- Carries braking torque from a friction disc to a motor shaft; the disc must slide on it along the axis.
- Torque 0.44 N m, in either direction; shaft speed up to 4,950 rpm with the brake free.
- Datum: a shoulder on the shaft, 19.8 mm across; heights run away from it.
- Shaft beyond the shoulder: 18.99 mm round, with two flats 18.17 mm apart, for 3.5 mm.
- Disc: square hole 22.2 mm wide, corners rounded to 25.2 mm across; it spans −0.3 to 1.6 mm.
- A shim, 19 by 26 mm, clamps the part from above and must clear the disc.
- The disc is fitted first; this part is then pushed into it blind.
- Dry space. Quantity: 1,500 per year.

The disc's square hole suggests the stock: bright square bar, turned and parted on the lathe, in free-cutting steel. Steel also resists the disc's rattling better than aluminium would; a thin black finish keeps the sizes.

The sides are 22 mm apart, which leaves the disc 0.2 mm to slide. The corners are turned to 25 mm. Each corner carries about 0.44/(4 × 0.0059) = 19 N, so a height of 2 mm is ample. It also lifts the shim 0.4 mm clear of the disc.

The bore is 19.03 mm with flats 18.2 mm apart, milled to slip over the shaft. Torque loads the ends of the flats with 0.44/0.0055 = 80 N each.

Because the hub enters a disc already in place, its lower outside edges have a 0.3 mm lead-in. The flats are also bevelled at the mouth, so they find the shaft.

The model, in CadQuery:

```python
"""Brake hub."""

import cadquery as cq

EDGE = 0.3
SLIP = 0.03
HUB_SQUARE = 22
HUB_D = 25
HUB_H = 2
HUB_BORE = 19
HUB_FLATS = 18.2
BRAKE_HUB = [
    (HUB_D / 2 - EDGE, 0),
    (HUB_D / 2, EDGE),
    (HUB_D / 2, HUB_H),
    ((HUB_FLATS - 0.4) / 2, HUB_H),
    ((HUB_FLATS - 0.4) / 2, 0.7),
    ((HUB_FLATS - 0.4) / 2 + 0.7, 0),
]

hub_bore = (
    cq.Workplane("XY")
    .circle((HUB_BORE + SLIP) / 2)
    .extrude(HUB_H)
    .intersect(cq.Workplane("XY").rect(HUB_FLATS, HUB_SQUARE).extrude(HUB_H))
)

square = (
    cq.Workplane("XY")
    .box(HUB_SQUARE, HUB_SQUARE, HUB_H, centered=(True, True, False))
    .faces("<Z")
    .edges()
    .chamfer(EDGE)
)

hub = (
    cq.Workplane("XZ")
    .polyline(BRAKE_HUB)
    .close()
    .revolve(360, (0, 0, 0), (0, 1, 0))
    .intersect(square)
    .cut(hub_bore)
)

result = hub
```
